A hand-pressed stop button on an outdoor machine swings on two short trunnions. Each needs a bearing that can be fitted from below after the button and its lever are in place. Datum: the axis of the fixing screw, at the cover's flat underside; y points away from the lever, z up, mm.

- The cover has a Ø6 boss on the datum axis, ending at z -8.5, bored for a 2.9 mm screw.
- The trunnion is Ø3.3, of glass-filled nylon (PA6-GF30). Its axis is at z -2.5 and runs along y, from the lever's side at y -11 to its free end at y -5.
- The lever turns 6.7° and must not jam or rattle sideways.
- Load at each trunnion: 7 N downward in a press, and under 1 N upward at rest.
- Rain reaches it, and nobody will grease it.
- Two a machine, 40,000 a year, both sides the same.

No grease and regular wetting point to acetal: it slides dry on plastic and hardly swells. The part is injection moulded, without slides.

A base 2.5 mm thick is screwed against the boss. From it a fork 3 mm thick rises 8.5 mm to the cover's underside. It stands at y -10.4 to -7.4, between the lever's side and the trunnion's end.

Its slot is open at the top, so the bearing can be pushed up over a trunnion that is already in place. The cover then closes the slot and stops the trunnion after less than 1 mm of lift. No cap or clip is needed.

The slot's round bottom has a radius of about 1.7 mm, and its sides leave 0.12 mm each. Under the slot, almost 7 mm of solid material passes the 7 N on to the base. The base is the weakest section, as the fork stands 8.9 mm out from the screw: beside the screw hole 5.3 x 2.5 mm are left, and 7 N x 8.9 mm bend them to about 11 MPa. Acetal yields at about 60 MPa, so it holds. The part is symmetrical about y, so one mould serves both sides.

The part in CadQuery (millimetres):

```python
"""Stop bearing. The fork, toward -y, takes a trunnion of the lever, and the top cover closes it.

x and y count from the screw's axis. z counts from the ground under the machine: the cover's underside, z 0 in the brief, is at z 254 here.
"""

import cadquery as cq

WALL = 3
THIN = 2.5
TAPPING = {2.9: (2.3, 3.3, 6), 3.9: (3.1, 4.3, 7.6), 4.8: (3.8, 5.3, 9)}
COVER_TOP = 257
STOP_PIVOT = (267, 251.5)
STOP_AXLE_D = 3.3

STOP_BEARING_Z = COVER_TOP - WALL - 8.5

r, z, top = STOP_AXLE_D / 2 + 0.12, STOP_PIVOT[1], COVER_TOP - WALL

plate = (
    cq.Workplane("XY", origin=(0, -10.4, STOP_BEARING_Z - THIN))
    .box(8.6, 14.4, THIN, centered=(True, False, False))
    .edges("|Z").edges(">Y").fillet(3)
    .faces(">Z").workplane(origin=(0, 0, 0))
    .hole(TAPPING[2.9][1])
)

fork = (
    cq.Workplane("XY", origin=(0, -8.9, STOP_BEARING_Z))
    .rect(8.6, 3)
    .extrude(top - STOP_BEARING_Z, taper=0.6)
)

slot = (
    cq.Workplane("XZ", origin=(0, -6, 0))
    .polyline([(-r - 0.06, top + 1), (-r, z - r), (r, z - r), (r + 0.06, top + 1)])
    .close()
    .extrude(6)
    .edges("|Y").edges("<Z").fillet(r - 0.1)
)

result = plate.union(fork).cut(slot)
```
